Two lugs anchor the fixed lower pivots of the couch's scissor lift, twelve a year. Each joins a weldable 25 mm steel base plate to a forked arm.

Datum: base plate's top face and the lug's mid-plane. The pivot axis is 54 above the plate. The fork's inner faces lie 19.1 to either side of the mid-plane. A 30 mm pin turns in two dry flanged bushes, one pressed in from each side: 34 outside, 14 long in the bore, flange 2 thick and 42 across. A 2 mm shim pack and 0.1 play lie outside each flange.

With the loaded couch fully down, the lift screw's pull comes back through the pivots: 33 kN on each lug, horizontal and along the arm's plane. The bushes allow 140 MPa. Both pivots must lie on one line, or the arms bind.

The load is horizontal and 54 mm above the plate, so the foot decides the shape. I plasma-cut the lug from 30 mm S235 with a 90 mm foot that narrows to 70 at the top. At the foot the bending stress is 33,000 x 54/(30 x 90²/6) = 44 MPa.

The thickness is what the fork leaves: 38.2 less two flanges, two shim packs and the play is 30. Two bushes then carry 33,000/(30 x 28) = 39 MPa, well under their limit. Round the bore at least 18 mm of steel remains.

The lugs are welded to the base first; welding pulls them out of line, so the 34 mm bores are finished afterwards, both in one line. The top corners are rounded to 25 mm.

CAD program (build123d, mm):

```python
"""Sole lug. The origin lies on the pivot axis, in the lug's mid-plane; y points up, and the base plate's top face is at y = -54."""

from math import copysign
from build123d import *

PIT = 305
MAIN_H = 100
SEAT_T = 30
REGISTER = 2.5
MAIN_GAP = MAIN_H - 2 * REGISTER
FOOT_PAD = (200, 120, 10)
BASE_BEAM = (100, 120, 8)
BEAM_TOP = FOOT_PAD[2] + BASE_BEAM[1] - PIT
DECK_TOP = BEAM_TOP + SEAT_T
SPIDER_T = 25
SPIDER_TOP = DECK_TOP + MAIN_GAP + SPIDER_T
RISER_T = 40
SOLE_T = 25
SOLE_TOP = SPIDER_TOP + RISER_T + SOLE_T
ARM_W = 70
OUTER_T = 30
BUSH_D = 34
PIVOT_LOW = 94


def rounded(outline, inset=0):
    """A sketch through the corners (x, y) or (x, y, radius), moved inward by inset."""
    if sum(a[0] * b[1] - a[1] * b[0] for a, b in zip(outline, [*outline[1:], outline[0]])) < 0:
        outline = outline[::-1]
    points, radii = [], []
    for before, corner, after in zip([outline[-1], *outline], outline, [*outline[1:], outline[0]]):
        u, v = ((Vector(q[:2]) - Vector(p[:2])).normalized() for p, q in ((before, corner), (corner, after)))
        points.append(Vector(corner[:2]) + Vector(0, 0, 1).cross(u + v) * inset / (1 + u.dot(v)))
        radii.append(corner[2] - inset * copysign(1, u.cross(v).Z) if any(corner[2:]) else 0)
    with BuildSketch() as shape:
        Polygon(*points, align=None)
        for point, radius in zip(points, radii):
            if radius:
                fillet(shape.vertices().sort_by_distance(point)[0], radius)
    return shape.sketch


def both_sides(outline):
    """The right half of an outline, followed by its mirror image."""
    return [*outline, *[(-x, *rest) for x, *rest in reversed(outline)]]


height = PIVOT_LOW - SOLE_TOP
bore = BUSH_D
thickness = OUTER_T

with BuildPart() as eye:
    extrude(rounded(both_sides([(45, -height), (ARM_W / 2, ARM_W / 2, 25)])), thickness / 2, both=True)
    Hole(bore / 2)

result = eye.part
```
